We need a finger knob for a fine gas valve. It is turned up to eight times round and is expected to hold its setting to a small part of a turn.

Measure from the top of the valve's packing nut, which is 14 across. With the valve shut, the stem stands 27 above it. The stem is 3.96 across, thinned to 3.8 over its top 6, with a flat 1.6 from its axis from 11 above the nut to the top. Opening lifts it by 4. The valve must shut on its own seat, so the knob may never touch the nut.

Turning takes about 0.1 N m, and a careless hand may push 25 N sideways. The nearest obstacle is a door face 32 behind the axis. The knob must come off to repack the stem. Gloves, isopropanol, room air. One per instrument, 300 a year.

Any slack between knob and stem would spoil a fine setting, so the hold on the stem comes first. A 4 mm blind bore, 26 deep, covers the stem almost to its root. Two set screws, M4 above and M3 below, both bear on the flat, so the knob can neither turn nor rock on it.

The foot starts 1 above the nut with the valve shut, and opening only widens that gap. The bore's end lands on the stem's tip, so the foot can come no nearer to the nut than 1. With a bore only 1 deeper, nothing on the knob would set that gap: pushed right down while the valve is open, it would meet the nut just as the valve shuts, and might keep it from closing on its seat.

Fingers grip a knurled band 20 across and 11 high at the top, where 0.1 N m takes 10 N at the rim. Below it the body is 18 across and tapers to 13 at the foot.

It is turned from 316 bar, which stands gloves and isopropanol without a coating that could wear off the knurl.

CAD program (FreeCAD, mm):

```python
"""Knob, with its knurl drawn plain. z runs up the stem's axis, and the top of the packing nut lies at z = 50."""

import FreeCAD as App
import Part
from FreeCAD import Vector

UP = Vector(0, 0, 1)
LEFT = Vector(-1, 0, 0)
COARSE = {2.5: 0.45, 3: 0.5, 4: 0.7}
EDGE = 0.4
SPINDLE_BORE = 4
NEEDLE_TOP = 77
PACKING_NUT_TOP = 50
KNOB_Z = PACKING_NUT_TOP + 1  # clear of the nut with the needle seated
KNOB_WAIST_Z, KNURL_Z, KNOB_TOP = 61, 69, 80
KNOB_BORE_TOP = NEEDLE_TOP  # lands on the stem's tip, which keeps the foot off the nut
KNOB_FOOT_D, KNOB_WAIST_D, KNURL_D = 13, 18, 20
KNOB_SCREWS = [(4, 74, 10.5), (3, 65, 9.5)]


def outline(*points):
    """A closed section; its points are (radius, height) of a turned piece."""
    corners = [Vector(r, 0, z) for r, z in points]
    return Part.Face(Part.makePolygon(corners + corners[:1]))


def bore(shape, at, way, d, depth):
    """Flat-bottomed hole, that way from the point."""
    return shape.cut(Part.makeCylinder(d / 2, depth, at, way))


def tap(shape, at, way, d, depth):
    """Blind tapped hole, drilled 1.5 pitches deeper than the thread."""
    shape = bore(shape, at, way, d, depth)
    return bore(shape, at, way, d - COARSE[d], depth + 1.5 * COARSE[d])


knob = outline(
    (0, KNOB_Z),
    (KNOB_FOOT_D / 2, KNOB_Z),
    (KNOB_WAIST_D / 2, KNOB_WAIST_Z),
    (KNOB_WAIST_D / 2, KNURL_Z),
    (KNURL_D / 2 - EDGE, KNURL_Z),
    (KNURL_D / 2, KNURL_Z + EDGE),
    (KNURL_D / 2, KNOB_TOP - EDGE),
    (KNURL_D / 2 - EDGE, KNOB_TOP),
    (0, KNOB_TOP),
).revolve(Vector(0, 0, 0), UP, 360)
knob = bore(knob, Vector(0, 0, KNOB_Z), UP, SPINDLE_BORE, KNOB_BORE_TOP - KNOB_Z)
for d, z, depth in KNOB_SCREWS:
    knob = tap(knob, Vector(KNURL_D / 2, 0, z), LEFT, d, depth)

result = knob
Part.show(result)
```
